Four solar strings return their current through 2.5 mm² leads, at most 15 A each, and one 10 mm² lead carries the sum of 60 A onward. All five end in crimped ferrules. I need the piece that joins them and lets each lead be changed later.

It sits in a plastic pocket with 31.2 × 10.2 mm of room and 14.1 mm of height. Measure from the middle of the pocket's seat. The string leads come in from one long side, through two openings that reach from 3.7 to 14.8 mm left and right of the middle. The 10 mm² lead leaves by the other long side, at the middle. All leads lie 5.5 mm above the seat. Tools reach it only from the top.

Air in the box reaches 80 °C, and damp may get in while it is open. 20,000 a year.

Five leads, each with its own screw, have to share 31 mm. The bar is sawn from free-cutting brass, 31 × 10 × 14 mm, then drilled, tapped and tin plated.

The string leads get 3.5 mm holes and M4 threads at ±6.5 and ±12 mm. The 10 mm² lead gets a 5.5 mm hole and M6 in the middle. This spacing leaves 1.5 mm of brass between neighbouring threads and at both ends.

The wire holes run straight through, 5.5 mm above the seat. Each tapped hole comes down from the top and ends inside its wire hole, so the screw presses the ferrule onto solid brass. Above the wire holes 6.75 mm remain for the M4 threads and 5.75 mm for the M6.

The weakest section is at the middle: 140 - 55 - 34.5 = 50.5 mm². Two strings reach it from each side, so it carries 30 A, or 0.6 A/mm², and adds hardly any heat.

CAD program (CadQuery, mm):

```python
"""Negative bar. Each thread ends in its wire way, so that the screw presses the ferrule onto solid brass."""

import cadquery as cq

BAR_L = 31
BAR_W = 10
BAR_H = 14
BAR_Z = 5.5
BAR_WIRE_Z = 11
BAR_THREAD = 9.1
BAR_HOLES = {x: (3.5, 4, 0.7) if x else (5.5, 6, 1) for x in (-12, -6.5, 0, 6.5, 12)}  # x: wire way, thread, pitch

middle = BAR_WIRE_Z - BAR_Z
bar = cq.Workplane("XY").box(BAR_L, BAR_W, BAR_H, centered=(True, True, False))
for x, (way, d, _) in BAR_HOLES.items():
    bar = bar.cut(cq.Workplane("XZ").center(x, middle).circle(way / 2).extrude(BAR_W, both=True))
    bar = bar.cut(cq.Workplane("XY", origin=(x, 0, BAR_H)).circle(d / 2).extrude(-BAR_THREAD))

result = bar
```
